- This cover closes the battery window in a small rover's underside and carries the pack.
- Datum: the window's centre on the plate's underside, in mm.
- Window: 69 × 38 with 2.5 corner radii, through a plate 3 thick.
- Pack: 68 × 37, 98 g. It should rest level with the plate's top face. Its underside is flat over the middle 18.4 of its width and rounds up beyond that.
- M3 threads lie above the plate at (±40, 0), behind 3.4 holes.
- Two screw heads, 5.5 across, stand on the underside at (−40, −10) and (40, 10).
- Stones pass under the rover, so it should stand out little.
- A teacher opens it with a screwdriver. 100 a year.

The flap has to cover the window, find its place and hold up 1 N. A 2 mm PLA plate, 73 × 42 mm, laps the window by 2 mm all round and clears the two screw heads by 0.75 mm. Ears 10 mm wide carry the 3.4 mm screw holes.

A rim 3 mm high stands on the plate and fills the window's depth, so its top is level with the plate's. It has 0.3 mm of play all round and a chamfer to guide it in. Its 61 × 16 mm opening is narrower than the pack's 18.4 mm flat, so the pack rests on both long sides as well as on the ends.

Printed on its outer face, it needs no support.

The model, in CadQuery:

```python
"""Battery flap. The origin is under the window's centre; z = 0 is the flap's outer face, 2 mm below the plate's underside."""

import cadquery as cq

M3_CLEAR = 3.4
GAP = 0.3  # the rim's play in the window, all round
LEAD_IN, MOUTH = 0.4, 0.3  # chamfers on spigots and in holes
PLATE_T = 3
PACK_L = 68
PACK_W = 37
BAY_L = PACK_L + 1
BAY_W = PACK_W + 1
FLAP_T, FLAP_SCREW_X, FLAP_LAP = 2, 40, 2

WINDOW_R = 2.5

ears = cq.Workplane("XY").slot2D(2 * FLAP_SCREW_X + 10, 10).extrude(FLAP_T)
holes = (
    cq.Workplane("XY")
    .pushPoints([(-FLAP_SCREW_X, 0), (FLAP_SCREW_X, 0)])
    .circle(M3_CLEAR / 2)
    .extrude(FLAP_T)
)
flap = (
    cq.Workplane("XY")
    .box(BAY_L + 2 * FLAP_LAP, BAY_W + 2 * FLAP_LAP, FLAP_T, centered=(True, True, False))
    .edges("|Z")
    .fillet(WINDOW_R + FLAP_LAP)
    .union(ears)
    .cut(holes)
    .edges("%CIRCLE")
    .edges(cq.selectors.RadiusNthSelector(0))
    .chamfer(MOUTH)
)

# a rim that finds the window and carries the pack
pocket = (
    cq.Workplane("XY", origin=(0, 0, FLAP_T))
    .box(BAY_L - 8, BAY_W - 22, PLATE_T, centered=(True, True, False))
    .edges("|Z")
    .fillet(WINDOW_R)
)
rim = (
    cq.Workplane("XY", origin=(0, 0, FLAP_T))
    .box(BAY_L - 2 * GAP, BAY_W - 2 * GAP, PLATE_T, centered=(True, True, False))
    .edges("|Z")
    .fillet(WINDOW_R)
    .faces(">Z")
    .edges()
    .chamfer(LEAD_IN)
    .cut(pocket)
)

result = flap.union(rim)
```
